Design the first pinion of a servo's gear train. Heights are from the motor's front face.

The motor shaft is 1.0 mm across and ends at 2.3. A straight knurl, 1.04 over its ribs, runs from 1.0 to 2.2. The pinion drives a nylon wheel 5.5 mm away at 5:1: 45 teeth, module 0.2, 20° pressure angle, profile shift −0.35, tip radius 4.69, lying between 1.3 and 1.95. The motor's boss ends at 0.4, and another wheel passes overhead at 4.1.

It turns at 21,000 rpm, with 1.5 mN m at stall, greased, in dry and damp air. The moulder can't fill acetal walls under 0.4 mm. Assemblers press it on by hand, and its height must come right without a gauge. 200,000 a year.

A ratio of 5:1 against 45 teeth means nine teeth. On so small a pinion the rim between root and shaft is only 0.23 mm, which rules out acetal here, so it is moulded in nylon.

Nylon on nylon swells by some 0.7% in damp air, about 0.04 mm over this centre distance. A shift of +0.45 makes the pair mesh tight at 5.42 mm, which leaves 0.08 mm of play to swell into. It also thickens the pinion's teeth, and the roots are fully rounded.

The 0.98 mm bore is blind and 1.5 deep. Pressed on until the shaft meets its floor, the pinion sits from 0.8 to 3.1 and covers the wheel with room to spare. There is no hub; the teeth run from end to end. The closed end takes the gate in its middle, where nothing touches it.

The part in FreeCAD (millimetres):

```python
"""Motor pinion. Its origin lies in its open end, 0.8 above the motor's front face, and +z points away from the motor."""

import FreeCAD as App
import Part
from FreeCAD import Vector
import math

deck_under = 13.6  # the motor's front face; this and pinion_z are heights above the servo's base
centres = 5.6
motor_centres = 5.5


class Stage:
    def __init__(self, module, pressure_angle, pinion, wheel, shift, pinion_addendum, wheel_addendum, centres, play, clearance, heading, phase):
        self.module, self.pressure_angle = module, pressure_angle
        self.pinion, self.wheel, self.shift = pinion, wheel, shift
        self.pinion_addendum, self.wheel_addendum = pinion_addendum, wheel_addendum
        self.centres, self.play, self.clearance = centres, play, clearance
        self.heading, self.phase = heading, phase


stages = [
    Stage(0.2, 20, 9, 45, 0.45, 0.95, 1.3, motor_centres, 0.08, 0.085, 0, 0),
    Stage(0.2, 25, 10, 45, 0.55, 0.85, 1.3, centres, 0.05, 0.07, 0, 0),
    Stage(0.35, 25, 8, 24, 0.6, 0.8, 1.2, centres, 0.03, 0.06, 180, 0),
    Stage(0.35, 25, 8, 24, 0.2, 0.95, 0.95, centres, 0.02, 0.07, 0, 0.5),
]
pinion_z, pinion_length, pinion_bore = 14.4, 2.3, 0.98
pin_chamfer = 0.1
motor_z = deck_under
motor_shaft_length = 2.3


def polar(radius, radians):
    return Vector(radius * math.cos(radians), radius * math.sin(radians), 0)


def involute(angle):
    return math.tan(angle) - angle


def wheel_shift(stage):
    """The wheel's profile shift that brings a stage to its centres."""
    alpha, teeth = math.radians(stage.pressure_angle), stage.pinion + stage.wheel
    working = math.acos(stage.module * teeth / 2 * math.cos(alpha) / (stage.centres - stage.play))
    return (involute(working) - involute(alpha)) * teeth / (2 * math.tan(alpha)) - stage.shift


def tip_radii(stage):
    return (stage.module * (stage.pinion / 2 + stage.shift + stage.pinion_addendum),
            stage.module * (stage.wheel / 2 + wheel_shift(stage) + stage.wheel_addendum))


def gear_outline(stage, teeth, shift, tip, mate_tip, phase):
    """Involute teeth with a full-round root between them; phase is in pitches, from a tooth on +x."""
    alpha, pitch = math.radians(stage.pressure_angle), 2 * math.pi / teeth
    base = stage.module * teeth / 2 * math.cos(alpha)
    root = stage.centres - mate_tip - stage.clearance

    def half(radius):
        return (math.pi / 2 + 2 * shift * math.tan(alpha)) / teeth + involute(alpha) - involute(math.acos(min(base / radius, 1)))

    def spline(points):
        curve = Part.BSplineCurve()
        curve.interpolate(points)
        return curve.toShape()

    # The root's round touches the root circle, and meets both flanks at their foot, here in a blunt edge
    centre = root
    for _ in range(50):
        rounding = base * (pitch / 2 - half(centre))
        centre = (centre + root + rounding) / 2
    foot = math.hypot(base, math.sqrt(max(centre**2 - base**2, 0)) - rounding)

    flank = [foot + (tip - foot) * (k / 5) ** 1.5 for k in range(6)]
    edges = []
    for tooth in range(teeth):
        mid = (tooth + phase) * pitch
        edges += [
            spline([polar(r, mid - half(r)) for r in flank]),
            Part.Arc(polar(tip, mid - half(tip)), polar(tip, mid), polar(tip, mid + half(tip))).toShape(),
            spline([polar(r, mid + half(r)) for r in reversed(flank)]),
            Part.Arc(polar(foot, mid + half(foot)), polar(root, mid + pitch / 2), polar(foot, mid + pitch - half(foot))).toShape(),
        ]
    return Part.Face(Part.Wire(edges))


def pinion_outline(number):
    stage = stages[number]
    return gear_outline(stage, stage.pinion, stage.shift, *tip_radii(stage), stage.pinion * stage.heading / 360 + stage.phase)


# Toothed from end to end, and pressed onto the motor's knurl until the shaft meets the floor of its bore
pinion = pinion_outline(0).extrude(Vector(0, 0, pinion_length))
pinion = pinion.cut(Part.makeCylinder(pinion_bore / 2, motor_z + motor_shaft_length - pinion_z))
pinion = pinion.cut(Part.makeCone(pinion_bore / 2 + pin_chamfer, pinion_bore / 2, pin_chamfer))

result = pinion
Part.show(result)
```
